Falling dust and drips must be kept off the plug sockets at the back of a robot's base. The plugs sit on a vertical rear face; their sockets project 33 mm and reach 195 mm above the floor. Cables are plugged in from behind, and that must work with the cover in place. The base is up to 307 mm wide and 215 high here. On each side, 154 mm from the middle, a machined pad has two M6 threads, 18 mm ahead of the rear face and 60 and 123 mm above the floor. A rib 18 mm wide rises through the top from 2 mm ahead of the rear face, a post 94 mm wide from 40 mm ahead, and a cross wall 284 mm wide from 51 mm ahead. 200 a year.

The sockets need a roof and two sides but no back. One sheet of 2 mm S235, cut by laser and folded three times, gives all of that without a weld.

The sides stand 308 mm apart inside, so they lie flat on the pads and take four M6 screws. The roof clears the casting by 3 mm and runs about 50 mm behind the rear face, past the sockets. Its edge turns down into a 20 mm lip that ends near 196 mm, level with the sockets' tops: drips fall behind them, and plugs still pass underneath.

A notch in the roof, open at the front, clears the post by 5 mm a side and the rib by 6 mm at its end. Thanks to it, the hood slides on from behind. It is 104 mm wide round the post, but only 30 mm wherever it lies less than 35 mm ahead of the rear face, which leaves 6 mm on each side of the rib. The notch ends 4 mm behind the rear face, right above a socket; at 104 mm all the way, it would let drips land on the casting beside the rib and run down the face onto the sockets. The narrow notch still leaves gaps that drips could take. Once the hood is on, silicone sealant therefore closes them round the rib and the post and under the roof's front edge; it is renewed whenever the hood has been off. The sides' rear edges slope back toward the floor, to cover the hanging cables.

CAD program (CadQuery, mm):

```python
"""Hood. A roof over the plugs, open at the back so that they go on and off with it in place.
The origin lies on the floor, 410 mm ahead of the base's rear face; x runs ahead and z up."""

import math
import cadquery as cq

M6_CLEAR = 6.6
REAR_BOX = (-410, 150, 215)
STOP_POST = (-368, -332, 44, 318)
HOOD = (-362, -458, -487, 2)                                    # front, rear at the top, rear at the foot, sheet
HOOD_SCREWS = (-392, (60, 123))
HOOD_HALF = 154


def polar(radius, angle):
    return radius * math.cos(math.radians(angle)), radius * math.sin(math.radians(angle))


HOOD_TOP, HOOD_FOOT, HOOD_BEND = REAR_BOX[2] + 3, 12, 3
HOOD_NOTCH = ((-414, 15), (STOP_POST[0] - 7, STOP_POST[2] + 8))      # rear end and half width, round the rib and round the post; sealant closes the gaps
HOOD_FOLD, HOOD_SHOULDER, HOOD_LEAN, HOOD_BACK = HOOD[1] + 5, HOOD_TOP - 8, 8, (HOOD_HALF - 4, 20)      # the drip lip: half its width, its length

front, rear_top, rear_foot, thick = HOOD
outer, inner, top = HOOD_HALF + thick, HOOD_HALF, HOOD_TOP + thick


def arch(half, height, bend):
    """A block from the foot up to height, with its two upper edges rounded."""
    return (
        cq.Workplane("XY", origin=(rear_foot, 0, HOOD_FOOT))
        .box(front - rear_foot, 2 * half, height - HOOD_FOOT, centered=(False, True, False))
        .edges("|X and >Z")
        .fillet(bend)
    )


hood = arch(outer, top, HOOD_BEND + thick).cut(arch(inner, HOOD_TOP, HOOD_BEND))

rear = (
    cq.Workplane("XZ")
    .polyline([(rear_foot, HOOD_FOOT), (rear_top, HOOD_SHOULDER), (HOOD_FOLD, HOOD_SHOULDER), (HOOD_FOLD, top + 1),
               (rear_foot - 1, top + 1), (rear_foot - 1, HOOD_FOOT)])
    .close()
    .extrude(outer + 1, both=True)
)
hood = hood.cut(rear)

bend_end = 180 - HOOD_LEAN
bend_middle = (90 + bend_end) / 2
back = (
    cq.Workplane("XZ", origin=(HOOD_FOLD, 0, HOOD_TOP - HOOD_BEND))
    .moveTo(0, HOOD_BEND)
    .threePointArc(polar(HOOD_BEND, bend_middle), polar(HOOD_BEND, bend_end))
    .line(*polar(HOOD_BACK[1], 270 - HOOD_LEAN))
    .line(*polar(thick, bend_end))
    .line(*polar(HOOD_BACK[1], 90 - HOOD_LEAN))
    .threePointArc(polar(HOOD_BEND + thick, bend_middle), (0, HOOD_BEND + thick))
    .close()
    .extrude(HOOD_BACK[0], both=True)
)
hood = hood.union(back)

for end, half in HOOD_NOTCH:
    notch = (
        cq.Workplane("XY", origin=(end, 0, HOOD_TOP - 1))
        .box(front + 1 - end, 2 * half, thick + 2, centered=(False, True, False))
    )
    hood = hood.cut(notch)

bolts = (
    cq.Workplane("XZ")
    .pushPoints([(HOOD_SCREWS[0], z) for z in HOOD_SCREWS[1]])
    .circle(M6_CLEAR / 2)
    .extrude(outer + 1, both=True)
)
hood = hood.cut(bolts)

result = hood
```
